- The inner length of a drone's right aileron, which swings 20° up and down.
- Datum: hinge line, at the inner end; distances run outboard.
- Hinge: a 3 mm rod right through. A wing rib 3 mm thick holds it at 370 mm, with a lug 11 mm high round the rod.
- Outline: continues the wing's section. Behind the hinge it is 101 mm long at the inner end and 74 mm at 377 mm; it is about 25 and 19 mm deep at the hinge.
- The outer length is bonded on at 377 mm, located by a 4 mm peg, 36 mm aft of the hinge and 2 mm below it.
- Pushrod: ball link on a 2 mm stud, 22 mm below the hinge, at 319 mm.
- Pushrod force: 36 N, at most 68 N.
- Outdoors; 60 a year.

A control surface wants a light shell, a true hinge and a stiff horn. Printed in PA12 powder, all three are one piece, with no horn to bond on.

The walls are 1 mm. Inner webs divide the hollow and keep the faces in shape. A 5 mm bore behind the hinge runs through every web and lets the powder out.

The nose is round about the hinge line, so the gap to the wing stays even over the swing. Nylon bushes, 4.5 mm outside, sit in both ends. Between them the rod has a 3.8 mm bore and does not rub.

The horn is 3 mm thick and grows from a solid web 4 mm wide. At 68 N and about 12 mm from the eye, its 16 mm depth sees some 6 MPa.

At the wing rib a 5 mm slot leaves 1 mm on each side of the wood. The outer end has a 4.3 mm socket for the peg.

The model, in build123d:

```python
"""Right inner aileron.

The finished part's x runs inboard along the hinge line from the pushrod's plane, so its inner end is at x = 319; y runs aft, z up.
"""

import math
from functools import cache
from typing import NamedTuple
from build123d import *

BOND = 0.15  # glue line
SEAM = 0.09  # each half skin stops this far short of its parting plane
PLY = 3
FIT = 0.2  # play of the bushes in their bores
WING_WALL = 0.47  # formed from 0.5 sheet
EDGE = 2 * (WING_WALL + SEAM)  # thickness of trailing edges


class Panel(NamedTuple):
    """A straight-tapered lifting surface: x along the span, y along the chord, z up from the chord."""
    span: tuple
    nose: tuple
    tail: tuple
    thick: float
    camber: float
    hinge: float  # y of the control surface's axis
    flap: tuple  # its ends
    link: float  # x of its pushrod

    def edges(self, x):
        t = (x - self.span[0]) / (self.span[1] - self.span[0])
        return [a + (b - a) * t for a, b in (self.nose, self.tail)]

    def point(self, u, edges, inset=0.0):
        """y and z on the section: u runs from -1 under the tail through 0 at the nose to 1."""
        def at(u):
            s, chord = u * u, edges[1] - edges[0]
            half = 5 * self.thick * chord * (0.2969 * abs(u) - 0.126 * s - 0.3516 * s**2 + 0.2843 * s**3 - 0.1036 * s**4)
            return complex(edges[0] + chord * s, 4 * self.camber * chord * s * (1 - s) * (1.3 - 0.6 * s) + (half + s * EDGE / 2) * math.copysign(1, u))
        way = at(u + 1e-4) - at(u - 1e-4)
        p = at(u) - 1j * inset * way / abs(way)
        return p.real, p.imag

    def height(self, x, y, side, inset=0.0):
        nose, tail = self.edges(x)
        return self.point(side * math.sqrt((y - nose) / (tail - nose)), (nose, tail), inset)[1]

    def profile(self, x, inset=0.0, upto=1.0, edges=None):
        """The closed outline at x, over that share of the chord."""
        return closed([(x, *self.point(math.sqrt(upto) * k / 18, edges or self.edges(x), inset)) for k in range(-18, 19)])

    def body(self, x0, x1, inset=0.0, upto=1.0):
        return Solid.make_loft([self.profile(x, inset, upto) for x in (x0, x1)], ruled=True)

    @property
    def axis(self):
        """The hinge line: x along it, from the pushrod's plane."""
        a, b = (Vector(x, self.hinge, (self.height(x, self.hinge, 1) + self.height(x, self.hinge, -1)) / 2) for x in self.flap)
        way = (b - a).normalized()
        return Location(Plane(a + way * (self.link - a.X), x_dir=way, z_dir=way.cross(Vector(0, 1, 0))))


ROOT_X = 158
TIP_X = 1610
WING = Panel((ROOT_X, TIP_X), (-105, -75), (271, 165), 0.12, 0.025, 127, (741, 1479), 1060)
PRINT_WALL = 1
HINGE_D = 3
HINGE_BUSH = (4.5, PLY, HINGE_D + 0.04)  # outside, length, bore
RIBS = {"Aileron rib": 738, "Hinge rib": 1111, "End rib": 1482}
AILERON_JOINT = 1118
AILERON_PEG = (36, -2)
PEG_D = 4
SERVO_H, SERVO_ARM, PUSHROD = 15, 22, 65
COVER_T = 2
COVER_AT = (-16, -9)
COVER_Z = -SERVO_H / 2 - 0.1  # its inner face
CUT = Mode.SUBTRACT
X = Vector(1, 0, 0)


def spline(points):
    return Edge.make_spline([Vector(p) for p in points], parameters=list(range(len(points))))


def closed(points):
    """A spline and the line that closes it."""
    return Wire([spline(points), Edge.make_line(points[-1], points[0])])


def block(x0, x1, y0, y1, z0, z1):
    return Solid.make_box(x1 - x0, y1 - y0, z1 - z0, Plane((x0, y0, z0)))


def rod(start, way, d, length):
    return Solid.make_cylinder(d / 2, length, Plane(Vector(start), z_dir=way))


def servo_place(panel):
    """The servo lies on its cover, flush with the underside, one pushrod ahead of the hinge."""
    line = Plane(panel.axis)
    y = panel.hinge - PUSHROD
    for _ in range(6):
        x, mid = panel.link + COVER_AT[0], y + COVER_AT[1]
        slope = math.atan((panel.height(x, mid + 25, -1) - panel.height(x, mid - 25, -1)) / 50)
        z = panel.height(x, mid, -1) + (COVER_T - COVER_Z) / math.cos(slope) - COVER_AT[1] * math.tan(slope) - line.origin.Z
        y = panel.hinge - math.sqrt(PUSHROD**2 - z**2)
    lean = math.degrees(math.asin(-z / PUSHROD))
    at = panel.axis * Rot(lean, 0, 0) * Pos(0, -PUSHROD, 0)
    return at * Rot(math.degrees(slope) - lean, 0, 0), at


WING_SERVO_AT, WING_LINK_AT = servo_place(WING)  # the case; the arm, square to the pushrod


def flap_section(panel, x, inset=0.0):
    """The wing's or tail's section behind the hinge, with a round nose about it."""
    t, reach = (x - panel.flap[0]) / (panel.flap[1] - panel.flap[0]), 0.85 if inset else 1
    faces = []
    for side in (1, -1):
        ends = []
        for end in panel.flap:
            middle = (panel.height(end, panel.hinge, 1) + panel.height(end, panel.hinge, -1)) / 2
            ys = [(panel.edges(end)[1] - panel.hinge) * reach * k / 4 for k in range(5)]
            ends.append([Vector(x - panel.link, y, panel.height(end, panel.hinge + y, side) - middle - side * inset) for y in ys])
        faces.append([a + (b - a) * t for a, b in zip(*ends)])
    top, low = faces
    nose = Edge.make_three_point_arc(low[0], (x - panel.link, -top[0].Z, 0), top[0])
    return Wire([spline(top), Edge.make_line(top[-1], low[-1]), spline(low[::-1]), nose])


def flap_body(panel, x0, x1, inset=0.0):
    return Solid.make_loft([flap_section(panel, x, inset) for x in (x0, x1)], ruled=True)


AILERON_BUSHES = (WING.flap[0], AILERON_JOINT - HINGE_BUSH[1], WING.flap[1] - HINGE_BUSH[1])  # x of their inner ends


def flap(panel, x0, x1, bays, bushes, link_at=None):
    """Hollow between its webs, which are bored for the hinge rod, for its bushes and to let the powder out."""
    with BuildPart() as p:
        add(flap_body(panel, x0, x1))
        if link_at:
            eye = (panel.axis.inverse() * link_at * Pos(0, PUSHROD, -SERVO_ARM)).position
            with BuildSketch(Plane.YZ):
                Polygon((5, -3), (eye.Y - 3.5, eye.Z + 1), (eye.Y + 3, eye.Z - 1.5), (26, -3), align=None)
                with Locations((eye.Y, eye.Z)):
                    Circle(4)
                    Circle(1.1, mode=CUT)
            extrude(amount=1.5, both=True)
        add([flap_body(panel, a, b, PRINT_WALL) for a, b in bays], mode=CUT)
        add([rod((x0 - panel.link - 1, y, -0.06 * y * bool(panel.camber)), X, d, x1 - x0 + 2) for y, d in ((0, HINGE_D + 0.8), (12, 5))], mode=CUT)
        add([rod((x - panel.link, 0, 0), X, HINGE_BUSH[0] + FIT, HINGE_BUSH[1]) for x in bushes], mode=CUT)
    return p.part


@cache
def make_left_inner_aileron():
    x0, lug = WING.flap[0], RIBS["Hinge rib"] - WING.link
    with BuildPart() as p:
        add(flap(WING, x0, AILERON_JOINT, [(x0 + 5, 900), (901.2, WING.link - 2), (WING.link + 2, RIBS["Hinge rib"] - 6)], AILERON_BUSHES[:2], WING_LINK_AT))
        add(block(lug - 2.5, lug + 2.5, -20, 7, -20, 20), mode=CUT)
        add(rod((lug + 3, *AILERON_PEG), X, PEG_D + 2 * BOND, 10), mode=CUT)
    return p.part


left = make_left_inner_aileron()

with BuildPart() as p:
    add(left)
    mirror(about=Plane.YZ, mode=Mode.REPLACE)

result = p.part
```
